The first 1,650 mm of a robot track's bed needs a fixed lid that keeps falling chips and coolant off the rails and bears the step of a 100 kg person. It rests on steel ledges 500 mm wide, at most about 460 mm apart, but at the bed's end plate on two that are only 40 mm wide, with M6 threads 230 mm each side of the centre line at 32, 825 and 1,618 mm from the bed's end plate; the next cover begins at 1,650 mm. The rails lie 302 to 348 mm each side of the centre line. Measured from the ledges' top, the carriage passes 24 mm above, its posts pass 405 mm each side of the centre line and its end stops pass 29 mm below, and 100 covers are needed each year.

A step of 1 kN midway between ledges 460 mm apart gives 1,000 × 0.46 / 4 = 115 N·m. Spread over a strip 300 mm wide and 4 mm thick, that is about 140 MPa, so 4 mm S235 is enough. I use tread plate for grip. It leaves 20 mm under the passing carriage, or about 18 mm above its raised pattern.

The panel is laser-cut and folded down along both sides. It is 800 mm wide, 5 mm clear of the posts. The lips reach 22 mm below the top; they stiffen the edges and make liquid drip outside the rails. The length is 1,649 mm, which leaves a 1 mm joint to the next cover. The ledge under this joint ends 250 mm from the centre line, so above the rails a bare joint would let coolant drip onto them. On each side I therefore close it from below with a strip of nitrile rubber, 50 mm wide, 140 mm long and 3 mm thick, from the ledge to the lip. Once both covers are screwed down, it is glued under them with oil-proof adhesive, except for the middle 10 mm, which can stretch when a step bends one cover's edge. Liquid in the joint can then leave only at the strip's ends, 250 and 390 mm from the centre line, clear of the rails. The end stops pass 26 mm below the strip. To lift a cover, the strips are cut through the joint, and renewed afterwards.

Six 7 mm holes give the M6 screws a little play, and the cut edges are broken by 0.3 mm. The weak places are the outer 150 mm on each side, beyond the ledges, and the front edge between the two small ledges: steps there must be tested.

CAD program (CadQuery, mm):

```python
"""Short cover. The origin is the middle of its top face: 825 mm from the bed's end plate, and 4 mm above the ledges' top.
The tread plate's raised pattern is not drawn, nor are the rubber strips glued under the joint to the next cover."""

import math
import cadquery as cq

EDGE_BREAK = 0.3
COVER_W = 800
COVER_T = 4
COVER_LIP = 22
COVER_GAP = 1
COVER_FRONT = 1650
COVER_SCREW_X = 230
COVER_SCREW_END = 32
HANGING = (True, True, False)


def folded(width, lip, t, length):
    """Sheet of thickness t, folded down along both sides with an inner radius of t."""
    outside = (
        cq.Workplane("XY", origin=(0, 0, -lip))
        .box(width, length, lip, centered=HANGING)
        .edges("|Y and >Z")
        .fillet(2 * t)
    )
    inside = (
        cq.Workplane("XY", origin=(0, 0, -lip))
        .box(width - 2 * t, length, lip - t, centered=HANGING)
        .edges("|Y and >Z")
        .fillet(t)
    )
    return outside.cut(inside)


def cut_edges(sheet, t):
    """The outline of a folded sheet on both its faces, before it has holes."""
    return sheet.faces("<Y or >Y or <Z").edges().filter(lambda e: not math.isclose(e.Length(), t, abs_tol=1e-4))


length = COVER_FRONT

panel = folded(COVER_W, COVER_LIP, COVER_T, length - COVER_GAP)
panel = cut_edges(panel, COVER_T).chamfer(EDGE_BREAK)

result = (
    panel.copyWorkplane(cq.Workplane("XY"))
    .rarray(2 * COVER_SCREW_X, length / 2 - COVER_SCREW_END, 2, 3)
    .hole(7, COVER_T)
)
```
